- Holds a strip of slant-pile velour on the sole of a vacuum nozzle, to pick up threads.
- Two per nozzle, one each side of the air mouth, the second turned by 180° so that both piles lean toward the mouth: 600,000 a year. It must be impossible to fit one the wrong way round.
- The velour is 80 mm long and 1 mm thick, 11.6 mm wide when wrapped over the long edges, and glued. Its face stands 3.8 mm above the seat.
- The seat is flat steel sheet, 0.5 mm thick, with two 3.2 mm holes at 28 and −22 mm from the strip's middle. Behind it 2.5 mm is free.
- A sloping lip runs beside the seat, toward the mouth: from the strip's middle 4 mm is free at the seat's surface, 6 mm from 2.2 mm up.
- Rubbing on carpet pulls along and across it.

Velour has to be glued on and the back fixed through thin sheet, without screws. ABS suits both: it takes glue well and softens cleanly for staking. It is injection moulded with two straight pegs, 4 and 3 mm thick, whose tails are then hot-formed into heads 6 and 5 mm wide and 1 mm high, inside the free 2.5 mm.

The pegs sit at 28 and −22 mm, but these uneven places alone don't make it impossible to fit the back the wrong way round. Turned round, two equal pegs would still enter the holes, with the back 6 mm off its place lengthwise. It would then meet raised parts of the sole, but at the front strip by only about 0.6 mm at one corner, which is no sure bar. So the peg at 28 mm is 4 mm thick and the other 3 mm: with the back turned round, the thick peg can't enter the 3.2 mm hole at −22 mm. In its own place it needs a hole of 4.2 mm instead of 3.2 mm, at both strips, which is asked of the sole's designer.

The back takes the velour itself either way round. The strips must therefore be fed to the gluing with the pile leaning toward the mouth, and each one stroked as a check.

The body is 84 mm long, 2 mm more than the velour at each end. These ends stand 3.7 mm high, just below the pile's face, and cover the velour's cut edges, which would otherwise fray and peel. Between them the back is cut down by the cloth's thickness on top and along both sides.

A 2.1 mm chamfer along the bottom edges clears the sloping lip.

The model, in FreeCAD:

```python
"""Lifter back."""

import math

import FreeCAD as App
import Part
from FreeCAD import Vector

sole_t = 0.5
lifter_l = 84
lifter_w = 11.6
lifter_h = 2.8
lifter_chamfer = 2.1
velour_l = 80
velour_t = 1
velour_r = 1.5
peg_xs = (28, -22)
peg_ds = (4, 3)  # unequal, so that the back can't be fitted turned round
peg_head_ds = (6, 5)
peg_head_h = 1

end_r = 11
corner_x = lifter_l / 2 - end_r + math.sqrt(end_r**2 - (lifter_w / 2) ** 2)

# Bar with round ends
back_h = lifter_h + velour_t - 0.1
p1 = Vector(-corner_x, -lifter_w / 2, 0)
p2 = Vector(corner_x, -lifter_w / 2, 0)
p3 = Vector(corner_x, lifter_w / 2, 0)
p4 = Vector(-corner_x, lifter_w / 2, 0)
outline = Part.Wire(
    [
        Part.LineSegment(p1, p2).toShape(),
        Part.Arc(p2, Vector(lifter_l / 2, 0, 0), p3).toShape(),
        Part.LineSegment(p3, p4).toShape(),
        Part.Arc(p4, Vector(-lifter_l / 2, 0, 0), p1).toShape(),
    ]
)
back = Part.Face(outline).extrude(Vector(0, 0, back_h))
bottom_sides = [
    e for e in back.Edges if isinstance(e.Curve, Part.Line) and e.CenterOfMass.z < 0.01
]
back = back.makeChamfer(lifter_chamfer, bottom_sides)
top_arcs = [
    e
    for e in back.Edges
    if isinstance(e.Curve, Part.Circle) and e.CenterOfMass.z > back_h - 0.01
]
back = back.makeFillet(1, top_arcs)

# Room for the velour, around the ridge that carries it
ridge_w = lifter_w - 2 * velour_t
ridge = Part.makeBox(
    lifter_l, ridge_w, lifter_h, Vector(-lifter_l / 2, -ridge_w / 2, 0)
)
ridge_edges = [
    e
    for e in ridge.Edges
    if e.CenterOfMass.z > lifter_h - 0.01 and e.BoundBox.XLength > 1
]
ridge = ridge.makeFillet(velour_r - velour_t, ridge_edges)
room_l = velour_l + 0.3
velour_room = Part.makeBox(
    room_l, 2 * lifter_w, 5, Vector(-room_l / 2, -lifter_w, 0)
).cut(ridge)
back = back.cut(velour_room)

# Staked pegs
for x, peg_d, peg_head_d in zip(peg_xs, peg_ds, peg_head_ds):
    peg = Part.makeCylinder(peg_d / 2, sole_t, Vector(x, 0, -sole_t))
    peg_head = Part.makeCylinder(
        peg_head_d / 2, peg_head_h, Vector(x, 0, -sole_t - peg_head_h)
    )
    back = back.fuse(peg).fuse(peg_head)

result = back.removeSplitter()
Part.show(result)
```
